We want a dark, carbon-look skin on the bare right wall of a sewer crawler's body. It carries no load but lives in sewage and gets hosed down. Make 24 a year.

Datum: x from the middle axle, tail positive; z from the floor. The wall runs from x −170 to 145 and z 34 to 118. Its lower front corner is cut off from (−170, 83) to (−147, 34).

These stand on the metal and must not be trapped:
- three 42 mm round flanges at x 0 and ±121, z 55;
- two 7 mm sealing washers at x 97, z 44 and 69;
- three 17 mm round seats at (−51, 50), (−43, 99) and (51, 55), whose hexagons overhang the wall with a gap of 0.7 mm;
- 2.5 mm pins, 10.5 mm from those seats' centres, at ±80°, 0° and 180° respectively.

The 0.7 mm gap under the hexagons decides the thickness. A 0.5 mm PET sheet passes below them with 0.2 to spare, doesn't corrode and bends enough to be stuck on by hand. It is laser-cut flat, so the many openings need no tooling.

Flanges and seats get 0.5 mm all round, and the pins 5 mm holes. The flange openings, 43 across, would reach z 33.5, just below the wall's edge at 34. A round hole would leave sharp horns there that lift and catch rubbish, so each opening runs straight out through the bottom edge.

Two more such horns would stand at the sheet's ends. The rear flange's opening reaches x 142.5, past the sheet's tail edge at 141, and would leave a 22° point at z 63. Ahead of the front flange a strip would taper to 1.5 mm at the bottom edge. So the sheet ends square at z 70 behind the rear flange, where it is 4.6 mm wide, and at z 55 ahead of the front one, where it is 10.9 mm wide.

The sealing washers lie close to the rear flange. Their 9 mm slots run into its opening for the same reason, as no thin strip remains between them.

The sheet stops 4 mm short of the wall's nose and tail edges.

The part in CadQuery (millimetres):

```python
"""Right facing. The brief's z is y here; z = 0 is the outer face, and the face at z = 0.5 is stuck to the wall."""

from math import cos, radians, sin
import cadquery as cq

NOSE_X, TAIL_X = -170, 145
HULL_TOP = 118
HULL_BOTTOM = 34
CHIN_Z, CHIN_RUN = 83, 23
FACING_T, FACING_MARGIN = 0.5, 4
AXLE_PITCH = 121
TREAD_D = 110
AXLE_Z = TREAD_D / 2
FLANGE_D = 42
FRONT_END_Z, REAR_END_Z = AXLE_Z, 70  # the sheet ends square here, ahead of the front flange and behind the rear one
ECCENTRIC_LAND_D = 17
INDEX_R = 10.5
INDEX_STEP = 20
INDEX_SPAN = 80
INDEX_PIN_D = 2.5
IDLER_MOUNTS = [  # each seat's x and z, the angles of the pins round it, and an angle that this part does not use
    (-51, 50, (-INDEX_SPAN, INDEX_SPAN), 0),
    (-43, 99, (0,), -3 * INDEX_STEP),
    (51, 55, (180,), 180 + 2 * INDEX_STEP),
]
BRACKET_SCREW_BACK = 24
BRACKET_SCREW_ZS = (44, 69)
BONDED_SEAL_D = 7


def polar(r, angle):
    return r * cos(radians(angle)), r * sin(radians(angle))


def beside(x, z, r, angle):
    u, v = polar(r, angle)
    return x + u, z + v


STUDS = [(x, z) for x, z, pins, setting in IDLER_MOUNTS]
INDEX_PINS = [beside(x, z, INDEX_R, angle) for x, z, pins, setting in IDLER_MOUNTS for angle in pins]

inset = FACING_MARGIN
axle_xs = (-AXLE_PITCH, 0, AXLE_PITCH)
slot_length = BRACKET_SCREW_BACK * 2 / 3 + BONDED_SEAL_D + 2

sheet = (
    cq.Workplane("XY")
    .polyline([
        (NOSE_X + inset, HULL_TOP),
        (NOSE_X + inset, CHIN_Z),
        (NOSE_X + CHIN_RUN + inset - 1, HULL_BOTTOM),
        (TAIL_X - inset, HULL_BOTTOM),
        (TAIL_X - inset, HULL_TOP),
    ])
    .close()
    .extrude(FACING_T)
    .pushPoints([(x, AXLE_Z) for x in axle_xs])
    .circle(FLANGE_D / 2 + 0.5)
    .cutBlind(FACING_T)
    .pushPoints([(x, AXLE_Z - FLANGE_D / 2) for x in axle_xs])
    .rect(FLANGE_D + 1, FLANGE_D)
    .cutBlind(FACING_T)
    # no horns beside the outer flanges
    .pushPoints([
        (-AXLE_PITCH - FLANGE_D, FRONT_END_Z - FLANGE_D / 2),
        (AXLE_PITCH + FLANGE_D, REAR_END_Z - FLANGE_D / 2),
    ])
    .rect(2 * FLANGE_D, FLANGE_D)
    .cutBlind(FACING_T)
    .pushPoints([(AXLE_PITCH - BRACKET_SCREW_BACK * 2 / 3, z) for z in BRACKET_SCREW_ZS])
    .slot2D(slot_length, BONDED_SEAL_D + 2)
    .cutBlind(FACING_T)
    .pushPoints(STUDS)
    .circle(ECCENTRIC_LAND_D / 2 + 0.5)
    .cutBlind(FACING_T)
    .pushPoints(INDEX_PINS)
    .circle(INDEX_PIN_D)
    .cutBlind(FACING_T)
)

result = sheet
```
